This plate is the floor of a wheeled ice cream machine's welded frame. It carries the refrigeration plant.

Datum: middle of the width, front face of the frame; x across, y rearward, in mm.

- Corner posts, 30 × 30 tube, stand at (±238, 15) and (±238, 645). Panels lie on the frame's outside faces, at x = ±253, y = 0 and y = 660; nothing may project past them.
- Sills 30 wide join the posts along both sides.
- Castors below have M12 stems at (±238, 15) and (±238, 609). The rear ones also have a 6 mm locating peg at (±238, 593).
- Compressor, 70 kg on rubber feet: M8 at (±110, 154) and (±110, 384).
- Condenser, 16 kg: M8 at (±170, 579) and (±170, 629).
- M20 cord gland at (195, 429); M5 earth stud at (195, 379).
- Wet floors, daily washing.
- 300 a year.

The plate ties four posts together and gives every bolted unit its place, so one flat piece with all the holes in it does the job. I laser-cut it from 3 mm mild steel, weld it to posts and sills, and powder coat the frame afterwards.

It fills the frame's outline, 506 × 660, with 3 mm corner radii. The compressor is the main load. Between the sills' inner edges, 446 apart, each pair of feet brings 345 N at 113 mm from a sill. Over the full width that is 345 × 113 / 990 mm³ = 39 MPa. The plate sags by about 3 mm, which a unit on rubber feet accepts.

Holes are 13 for the castor stems, 9 for M8 and 20.5 for the gland. The peg holes are only 6.2, because they keep the rear castors pointing straight. They are plugged for coating: powder 0.1 mm thick on the wall would take up all the play of a 6 mm peg. That leaves their walls bare, so they are greased when the castors go in, or the daily washing would rust the pegs fast. The earth stud is pressed into its 5 mm hole before coating, with its thread capped, because powder in the hole would insulate it from the frame.

CAD program (OpenSCAD, mm):

```openscad
// Base plate. y = 0 lies 1 mm in front of the frame's front face, so every y here is 1 more than from the datum; z = 0 is the underside.

$fn = 96;

SIDES = [-1, 1];
SHEET = 1;
HALF = 255;
DEPTH = 662;
TUBE = 30;
TUBE_WALL = 2;
BASE_T = 3;
FRAME_X = HALF - 2 * SHEET;
POST_X = FRAME_X - TUBE / 2;
FRONT_Y = SHEET + TUBE / 2;
FIXED_Y = 610;
PEG_Y = -16;
GLAND_AT = [195, 430];
FRAME_EARTH = [195, 380];
COMPRESSOR_Y = 270;
COMPRESSOR_FEET = [for (a = SIDES, b = SIDES) [a * 110, COMPRESSOR_Y + b * 115]];
CONDENSER_FEET = [for (a = SIDES, y = [580, 630]) [a * 170, y]];

module plate() {
    r = 1.5 * TUBE_WALL;
    offset(r = r)
        offset(delta = -r)
            translate([-FRAME_X, SHEET])
                square([2 * FRAME_X, DEPTH - 2 * SHEET]);
}

module holes(points, d) {
    for (p = points)
        translate(p)
            circle(d = d);
}

linear_extrude(height = BASE_T)
    difference() {
        plate();
        holes([for (s = SIDES, y = [FRONT_Y, FIXED_Y]) [s * POST_X, y]], 13);
        holes([for (s = SIDES) [s * POST_X, FIXED_Y + PEG_Y]], 6.2);
        holes(concat(COMPRESSOR_FEET, CONDENSER_FEET), 9);
        holes([GLAND_AT], 20.5);
        holes([FRAME_EARTH], 5);
    }
```
